- Lid of a robotic mower's sealed electronics box; 40,000 a year; rain and hosing.
- Datum: ground under the drive axle; x left, y tailward, z up, mm.
- Tub: joint z 140, half outline (75,−136), (112,−95), (112,125), (62,308), corners R25. Ten 4.2 screws from below: (±42,−149), (±125,±62), (±118,153), (±88,263). A 5 mm foam cord just outside the outline needs 1.5 squeeze.
- Four body posts, foot 18.6, needing 28 depth: (±78,−92) below z 150, (±76,190) below z 161. Cap screws 16 fore and aft.
- Boards hung on 2.9 screws: main (0,224,155), at x±42, y 0/±58; front (0,−92,117), x±55; display (0,−10,193), x±24, y±44.
- Height knob: 62 diameter, 11 spindle at (0,103), dial z 190, 270° turn, 5 mm detent ball at R25, seven settings. The ball sits in an 8.8 boss that reaches down to z 191.3 and meets the end stop.
- Keypad z 204, 1.5 inside the edge of a console with half outline (38.5,−87), (46,66), corners R36; window 48×22 at y −2; tail goes in at (0,−70); buzzer under (−17.5,−30.5).
- Charging contacts (±16,297), z 161.
- 200 N stop-button slap lands at (±24,270).

The lid has to seal, carry three boards and take a slap, so it is one PC-ABS moulding with 3.5 mm walls. PC-ABS is tough and holds the shape of a long joint.

A 3 mm wide tongue under the flange presses the cord by 1.5 mm all round. The ten screws sit outside the cord, so their holes never open into the box.

The roof has two levels, 150 and 161 mm, to suit the posts. Each post stands in a blind well with a closed floor; water that gets past a post still stays outside.

The dial is moulded into the roof. It has seven ball dimples 45° apart, and one raised arc that stops the knob at both ends of its 270°. Two 4 mm slots drain it. The spindle runs in a short bush in the dial's floor, with room for an O-ring at the top.

Board bosses hang from the roof, so all three boards are screwed in from the open side.

The part in CadQuery (millimetres):

```python
"""Upper chassis."""

import math
import cadquery as cq

CUTTER_Y = 103
KNOB_TURN = 270
SHELL = 3.5
WALL = 3
POSTS = ((78, -92, 150), (-78, -92, 150), (76, 190, 161), (-76, 190, 161))    # x, y and the roof that each stands on
SMALL, LARGE = (2.9, 2.3, 3.3, 6.4), (4.2, 3.4, 4.6, 8.6)
DRAFT = 1
CHASSIS, CHASSIS_R = ((75, -136), (112, -95), (112, 125), (62, 308)), 25    # half outline at the joint
SPLIT_Z = 140
RIM_WIDE = 7.5
CORD_SQUEEZE = 1.5
ROOF_LINE = ((-150, 150), (20, 150), (45, 161), (320, 161))
FRONT_ROOF = ROOF_LINE[0][1]
REAR_ROOF = ROOF_LINE[-1][1]
CHASSIS_SCREWS = [(s * x, y) for x, y in ((42, -149), (125, -62), (125, 62), (118, 153), (88, 263)) for s in (1, -1)]
POST_DEEP = 28
POST_FOOT = (18.6, 5)
POST_SCREW = 16
WELL_SEAL = (23.8, 1.15)
STRIP_X = 16
STRIP_Y = 297
STRIP_PEG_Y = 288
STRIP_SEAL = (7.6, 0.75)
STRIP_SLEEVE = (3.2, 5, SHELL)
KEYPAD_Z = 204
CONSOLE = ((38.5, -87), (46, 66))
DIAL_Z, DIAL_R, DIAL_RIM_Z, SHOULDER = 190, 41, 200, (51, 178)
WINDOW, WINDOW_Y, TAIL_SLOT_Y, SOUND_HOLE = (48, 22), -2, -70, (-17.5, -30.5)
KNOB_R = 31
SPINDLE_D = 11
DETENT_R = 25
DETENT_DEEP = 0.6
DETENT_BALL = 5
DETENT_BOSS = 8.8
DRAINS, DRAIN_WIDE = (20, 160), 4               # slots in the dial's rim, by their angle
DRUM_TOP = 184
BOARD_THICK = 1.6
MAIN_AT = (0, 224, 155)
MAIN_HOLES = [(x, y) for x in (42, -42) for y in (58, 0, -58)]
FRONT_AT = (0, POSTS[0][1], 117)
FRONT_HOLES = ((55, 0), (-55, 0))
DISPLAY_AT = (0, -10, 191.4)
DISPLAY_HOLES = [(x, y) for x in (24, -24) for y in (44, -44)]


def tan(degrees):
    return math.tan(math.radians(degrees))


def mirrored(half):
    return [*half, *((-a, b) for a, b in half[::-1] if a)]


def profile(workplane, points, radius, grow=0.0):
    """A polygon whose corners are rounded; grow moves its sides outward."""
    p = [cq.Vector(*q) for q in points]
    turn = math.copysign(1, sum(a.cross(b).z for a, b in zip(p, p[1:] + p[:1])))
    corners = []
    for a, b, c in zip(p[-1:] + p[:-1], p, p[1:] + p[:1]):
        u, v = (b - a).normalized(), (c - b).normalized()
        bend = math.atan2(u.cross(v).z, u.dot(v))
        corner = b + (u + v).cross(cq.Vector(0, 0, turn)) * (grow / (1 + u.dot(v)))
        reach = (radius + grow * math.copysign(1, bend * turn)) * math.tan(abs(bend) / 2)
        corners.append((corner - u * reach, corner + v * reach))
    outline = workplane.moveTo(corners[-1][1].x, corners[-1][1].y)
    for start, end in corners:
        outline = outline.lineTo(start.x, start.y).tangentArcPoint((end.x, end.y), relative=False)
    return outline.close()


def upright(points, z0, z1, radius, grow=0.0, draft=0.0):
    """A plan outline drawn from z0 to z1, narrowing by its draft."""
    start = profile(cq.Workplane(origin=(0, 0, z0)), points, radius, grow)
    end = profile(start.workplane(offset=z1 - z0), points, radius, grow - abs(z1 - z0) * tan(draft))
    return end.loft(ruled=True)


def pegs(points, d, long, draft=0.0):
    """Round bosses or holes that are d across at their start and narrow by their draft."""
    way = cq.Vector(0, 0, math.copysign(1, long))
    if draft:
        shape = cq.Solid.makeCone(d / 2, d / 2 - abs(long) * tan(draft), abs(long), cq.Vector(), way)
    else:
        shape = cq.Solid.makeCylinder(d / 2, abs(long), cq.Vector(), way)
    return cq.Workplane().pushPoints(points).eachpoint(lambda loc: shape.moved(loc))


def plan(z0, z1, grow=0.0, draft=0.0):
    return upright(mirrored(CHASSIS), z0, z1, CHASSIS_R, grow, draft)


def lid(inset=0.0):
    """The upper chassis, filled: two roof levels, the keypad's console, and the tower with the knob's dial."""
    roof = profile(cq.Workplane("YZ"), [*ROOF_LINE, (320, 100), (-150, 100)], 10, -inset).extrude(220, both=True)
    return (
        plan(SPLIT_Z - inset, REAR_ROOF + 1, -inset, 3)
        .intersect(roof)
        .union(
            upright(mirrored(CONSOLE), KEYPAD_Z - inset, FRONT_ROOF - 4, 36, -inset, -2)
            .add(pegs([(0, CUTTER_Y, SHOULDER[1] - inset)], 2 * (SHOULDER[0] - inset), -30, draft=-2))
            .add(pegs([(0, CUTTER_Y, DIAL_RIM_Z)], 2 * (DIAL_R + SHELL - inset), -30, draft=-DRAFT))
        )
        .cut(pegs([(0, CUTTER_Y, DIAL_Z - inset)], 2 * (DIAL_R - 0.3 + inset), 20, draft=-DRAFT))
    )


def board_posts():
    """Each board screw: x, y, the boss's tip and the roof that it hangs from."""
    return ([(x, MAIN_AT[1] + y, MAIN_AT[2], REAR_ROOF) for x, y in MAIN_HOLES] + [(x, FRONT_AT[1] + y, FRONT_AT[2], FRONT_ROOF) for x, y in FRONT_HOLES]
            + [(x, DISPLAY_AT[1] + y, DISPLAY_AT[2] + BOARD_THICK, KEYPAD_Z) for x, y in DISPLAY_HOLES])


def post_screws():
    return [(x, y + s * POST_SCREW, z) for x, y, z in POSTS for s in (1, -1)]


dial = (0, CUTTER_Y, DIAL_Z)

# The flange with the tongue that presses the cord, and the bosses of the ten chassis screws.
tongue = profile(cq.Workplane(origin=(0, 0, SPLIT_Z - CORD_SQUEEZE)), mirrored(CHASSIS), CHASSIS_R, 4)
tongue = profile(tongue, mirrored(CHASSIS), CHASSIS_R, 1).extrude(CORD_SQUEEZE + 1)
flange = (
    plan(SPLIT_Z, SPLIT_Z + WALL, RIM_WIDE, DRAFT)
    .add(tongue)
    .add(pegs([(*at, SPLIT_Z) for at in CHASSIS_SCREWS], 13.5, WALL, draft=DRAFT))
    .add(pegs([(*at, SPLIT_Z + 1) for at in CHASSIS_SCREWS], LARGE[3] + 0.3, 14.5, draft=0.6))
)
chassis = lid().union(flange).cut(lid(SHELL))

# Wells for the posts, which their caps seal; bosses for their caps and for the boards; the spindle's bush; pegs for the contact strips.
bosses = (
    pegs([(x, y, z - 1) for x, y, z in POSTS], POST_FOOT[0] + 6.6, -POST_DEEP - 1.5, draft=0.6)
    .add(pegs([(x, y, z - 1) for x, y, z in post_screws()], SMALL[3] + 1.8, -8.4, draft=0.6))
    .add(pegs([(0, CUTTER_Y, DIAL_Z + 1)], 19.4, DRUM_TOP + 0.2 - DIAL_Z - 1, draft=0.6))
    .add(pegs([(s * STRIP_X, STRIP_PEG_Y, REAR_ROOF - 1) for s in (1, -1)], 2.4, 3))
)
for x, y, tip, roof in board_posts():
    bosses.add(pegs([(x, y, tip)], SMALL[3], roof - tip - 1, draft=-0.6))
chassis = chassis.union(bosses)

# The main board hangs close under the roof, so its bosses go on above it. One arc stops the knob's detent boss both ways.
chassis = chassis.union(pegs([(x, MAIN_AT[1] + y, MAIN_AT[2] + 10.7) for x, y in MAIN_HOLES], SMALL[3] + 0.4, -5.5, draft=-DRAFT))
stop = DETENT_BOSS / 2 + 0.04
chassis = chassis.union(
    cq.Workplane(origin=(0, 0, -1))
    .circle(DETENT_R + 1.5)
    .circle(DETENT_R - 1.5)
    .extrude(4)
    .intersect(cq.Workplane(origin=(stop, -30 - stop, -1)).box(30, 30, 4, centered=False))
    .translate(dial)
)

holes = (
    pegs(POSTS, POST_FOOT[0] + 1.4, -POST_DEEP, draft=0.6)
    .add(pegs(post_screws(), SMALL[1], -7.6, draft=0.6))
    .add(pegs([(*at, SPLIT_Z) for at in CHASSIS_SCREWS], LARGE[1], 13, draft=0.6))
    .add(pegs([(0, CUTTER_Y, DRUM_TOP)], SPINDLE_D + 0.35, 8, draft=0.6))
    .add(pegs([(0, CUTTER_Y, DIAL_Z + 1)], SPINDLE_D + 3.3, -2.6))
    .add(pegs([(s * STRIP_X, STRIP_Y, REAR_ROOF - 4) for s in (1, -1)], STRIP_SLEEVE[1] + 0.1, 5))
    .add(cq.Workplane(origin=(0, WINDOW_Y, KEYPAD_Z - 4)).rect(*WINDOW).extrude(5))
    .add(cq.Workplane(origin=(0, TAIL_SLOT_Y, KEYPAD_Z - 4)).rect(14, 2.4).extrude(5))
    .add(pegs([(s * STRIP_X, STRIP_Y, REAR_ROOF) for s in (1, -1)], STRIP_SEAL[0], -STRIP_SEAL[1]))
    .add(pegs([(*SOUND_HOLE, KEYPAD_Z)], 4, -SHELL))    # the buzzer sounds through the keypad's foil
    .add(pegs(POSTS, WELL_SEAL[0], -WELL_SEAL[1]))
)
for x, y, tip, roof in board_posts():
    holes.add(pegs([(x, y, tip)], SMALL[1], min(max(roof - tip - 2.3, 8.7), 26), draft=0.6))

widen = 2 * 11.4 * tan(DRAFT)
drain = (
    cq.Workplane(origin=(DIAL_R + 2.25, 0, -0.4))
    .rect(7.5, DRAIN_WIDE)
    .workplane(offset=11.4)
    .rect(7.5 + widen, DRAIN_WIDE + widen)
    .loft(ruled=True)
)
for angle in DRAINS:
    holes.add(drain.rotate((0, 0, 0), (0, 0, 1), angle).translate(dial))

# A tick and a detent dimple for every 5 mm of cutting height.
ball_r = DETENT_BALL / 2 + 0.1
ball = cq.Workplane("YZ", origin=(DETENT_R, 0, ball_r - DETENT_DEEP)).sphere(ball_r)
tick = cq.Workplane(origin=(KNOB_R + 2.5, 0, -0.4)).box(DIAL_R - KNOB_R - 4.5, 1.2, 1.4, centered=(False, True, False))
for angle in range(0, KNOB_TURN + 1, 45):
    for shape in (ball, tick):
        holes.add(shape.rotate((0, 0, 0), (0, 0, 1), angle).translate(dial))

result = chassis.cut(holes)
```
